Four round arm tubes, 35 mm in diameter, meet inside a quadcopter's plastic body, and this part, used in pairs above and below them, ties them together. The tubes lie in one plane on the two diagonals, and their inner ends are 80 mm from the centre. A 4 mm dowel enters each tube from above at 114 mm. At full thrust each arm brings in 70 N m of bending, and a full yaw command twists the diagonals against each other: it puts 52 N more on each rotor of one diagonal and 52 N less on each of the other's, 747.5 mm from the centre. Two ledges 20.5 mm below the tube plane take M3 screws at x = ±84, y = ±12. The body's inner walls are 110 mm from the centre at the sides and 129 mm along the diagonals. Two electronics modules, 32 mm wide and 74 mm long over their ears, are centred at x = ±83 and occupy the height from 13.5 mm below the tube plane to 2.5 above it. The middle must stay open for the leads and the flight controller, which goes in from above. Its case is 56 mm wide along x, 74 over the ears, and 44 mm long, with corners of 3 mm radius; it is centred at x = 0, y = 31 and stands from 33.5 to 11.5 mm below the tube plane. Its four round ears, 10 mm in diameter, are centred at x = ±32, y = 18 and 44. We build 1,000 craft a year, so 2,000 pieces.

Bending from opposite arms should pass straight across, so each half is a closed eight-sided ring with a saddle at each diagonal. Both halves come from one die in A380: every spigot has a matching socket on the other side of its tube, so a half turned over fits its twin.

A 3.5 mm deck on a wall about 4.5 mm thick carries the load round the open middle. The opening's corners have a 33 mm radius, and each tube's seat runs out before it reaches that edge, which is the most stressed one. I estimate 95 MPa there in a full yaw command, against a yield of 160; that needs a load test.

Arches 80 mm wide and 15 mm high under the deck let the modules and leads through. Four M4 bolts clamp each tube, with pockets for heads and nuts. Each half stops 0.3 mm short of the tube plane, so the bolts squeeze the tube before the halves meet. The dowel holes are reamed and the screw lugs tapped after casting.

The model, in CadQuery:

```python
"""Arm frame. Either half."""

import math
import cadquery as cq

DRAFT = 1
SHUT_OFF = 3  # draft where a mould's halves shut on each other
TUBE_D = 35
INNER_START = 80
CLAMP_GAP = 0.3
BOLT_SEAT = 6.5  # from a clamp's parting to the floor of its pockets, which take a bolt's head in the upper half and its nut in the lower
DOWEL_D = 4
FRAME_DOWEL_X = 114
FRAME_HALF, FRAME_CORNER, FRAME_WALL, FRAME_HIGH, FRAME_WIDE, FRAME_WINDOW = 77.5, 86.5, 4, 20.5, 60, (40, 15)
FRAME_DECK, FRAME_OPENING, FRAME_OPENING_R, FRAME_FLARE = 3.5, 54, 33, 0.7
FRAME_RUN_OUT = (INNER_START - 6, INNER_START - 2)  # a tube's seat runs out here, short of the deck's inner edge
FRAME_SADDLE, FRAME_SADDLE_D, FRAME_FLANGE, FRAME_SPIGOT = (84, 124), 40, 4, (105, 24.5)
FRAME_BOLTS = [(x, y) for x in (92, 118) for y in (-24, 24)]
FRAME_SCREWS = [(x, y) for x in (-84, 84) for y in (-12, 12)]  # in lugs outside the decks


def cone(d, at, way, length, draft=0):
    """A round boss from a point along a way; with draft it narrows as it goes."""
    at, way = cq.Vector(*at), cq.Vector(*way)
    if not draft:
        return cq.Solid.makeCylinder(d / 2, length, at, way)
    return cq.Solid.makeCone(d / 2, d / 2 - length * math.tan(math.radians(draft)), length, at, way)


def spun_x(points):
    """Revolves (x, radius) points about X."""
    return cq.Workplane("XY").polyline(points).close().revolve(360, (0, 0, 0), (1, 0, 0))


def around(shape, start=0):
    """Four copies of a shape about Z."""
    return [shape.rotate((0, 0, 0), (0, 0, 1), start + 90 * k) for k in range(4)]


UP = (0, 0, 1)
DOWN = (0, 0, -1)


def bolt_pocket(x, y):
    flats, deep = 7.2, 6
    wider = flats + 2 * deep * math.tan(math.radians(2))
    corners = 1 / math.cos(math.radians(30))
    return (
        cq.Workplane("XY", origin=(x, y, BOLT_SEAT))
        .polygon(6, flats * corners)
        .workplane(offset=deep)
        .polygon(6, wider * corners)
        .loft(ruled=True)
    )


def frame_plan(inset):
    side = FRAME_HALF - inset
    end = (FRAME_CORNER - inset) * math.sqrt(2) - side
    points = [
        (end, -side), (side, -end), (side, end), (end, side),
        (-end, side), (-side, end), (-side, -end), (-end, -side),
    ]
    return cq.Sketch().polygon([*points, points[0]]).vertices().fillet(6 - inset)


def frame_ring():
    """The eight-sided wall that ties the four saddles together, with its deck."""
    under = FRAME_HIGH - FRAME_DECK
    opening = cq.Sketch().rect(2 * FRAME_OPENING, 2 * FRAME_OPENING).vertices().fillet(FRAME_OPENING_R)
    return (
        cq.Workplane("XY").placeSketch(frame_plan(-FRAME_FLARE)).extrude(FRAME_HIGH, taper=SHUT_OFF)
        .cut(cq.Workplane("XY").placeSketch(frame_plan(FRAME_WALL)).extrude(under, taper=2))
        .cut(cq.Workplane("XY", origin=(0, 0, under)).placeSketch(opening).extrude(FRAME_DECK, taper=2))
    )


def frame_windows():
    """The arches under the deck, through which the leads pass."""
    half, high = FRAME_WINDOW
    arch = (
        cq.Workplane("YZ", origin=(FRAME_HALF - 2 * FRAME_WALL, 0, 0))
        .polyline([(half + 0.6, -1), (half, high), (-half, high), (-half - 0.6, -1)])
        .close()
        .extrude(3 * FRAME_WALL)
        .edges("|X and >Z")
        .fillet(5)
    )
    return around(arch)


def saddle_bore():
    """The tube's seat, with a run-out at its inner end and a lead-in at its outer end."""
    r, (toe, start), end = TUBE_D / 2, FRAME_RUN_OUT, FRAME_SADDLE[1]
    return spun_x([(toe, 0), (toe, r - 1), (start, r), (end - 2.5, r), (end + 0.5, r + 0.8), (end + 40, r + 0.8), (end + 40, 0)])


def frame_saddle():
    """A half shell for a tube along x, with bosses for four bolts, a socket and the tube's dowel."""
    (start, end), r = FRAME_SADDLE, FRAME_SADDLE_D / 2
    flange = cq.Sketch().rect(end + 0.2 - start, FRAME_WIDE).vertices().fillet(2.5)
    saddle = (
        cq.Workplane("XY", origin=((start + end + 0.2) / 2, 0, 0))
        .placeSketch(flange)
        .extrude(FRAME_FLANGE, taper=DRAFT)
        .union(spun_x([(start, 0), (start, r), (end - 0.8, r), (end, 0)]))
    )
    for x, y in FRAME_BOLTS:
        saddle = saddle.union(cone(11.6, (x, y, 0), UP, BOLT_SEAT + 3, 2))
    inner_x, bolt_y = FRAME_BOLTS[1]
    tie = (
        cq.Workplane("XY", origin=((start + inner_x) / 2, 0, 0))
        .rect(inner_x - start, 2 * bolt_y)
        .extrude(BOLT_SEAT + 3, taper=2)
    )
    saddle = saddle.union(tie)  # ties the inner bosses to the wall
    saddle = saddle.union(cone(9.4, (FRAME_SPIGOT[0], -FRAME_SPIGOT[1], 0), UP, 5.5, 2))
    saddle = saddle.union(cone(9, (FRAME_DOWEL_X, 0, r - 2), UP, FRAME_HIGH - r + 2, 2))
    for x, y in FRAME_BOLTS:
        saddle = saddle.cut(bolt_pocket(x, y))
    return saddle


cast = False

(x, y), under = FRAME_SPIGOT, FRAME_WINDOW[1]
part = frame_ring()
for window in frame_windows():
    part = part.cut(window)

for lug_x, lug_y in FRAME_SCREWS:
    root, tip = math.copysign(FRAME_HALF - 2, lug_x), lug_x + math.copysign(5, lug_x)
    lug = cq.Sketch().rect(abs(tip - root), 10).vertices(">X" if lug_x > 0 else "<X").fillet(4.5)
    part = part.union(
        cq.Workplane("XY", origin=((root + tip) / 2, lug_y, under))
        .placeSketch(lug)
        .extrude(FRAME_HIGH - under, taper=2)
    )

for saddle in around(frame_saddle(), 45):
    part = part.union(saddle)

below = cq.Workplane("XY").box(400, 400, 40, centered=(True, True, False)).translate((0, 0, CLAMP_GAP - 40))
part = part.cut(below)

holes = [cone(6.2, (x, -y, CLAMP_GAP), UP, 3.2, 2)]
holes += [cone(4.8, (*bolt, 0), UP, BOLT_SEAT, 1.5) for bolt in FRAME_BOLTS]
if not cast:
    holes.append(cone(DOWEL_D, (FRAME_DOWEL_X, 0, 0), UP, FRAME_HIGH))
for tool in [saddle_bore(), *holes]:
    for copy in around(tool, 45):
        part = part.cut(copy)
for spigot in around(cone(6, (x, y, CLAMP_GAP), DOWN, 3.3, 2), 45):
    part = part.union(spigot)

if not cast:
    part = part.cut(cq.Workplane("XY").pushPoints(FRAME_SCREWS).circle(1.5).extrude(FRAME_HIGH))

result = part
```
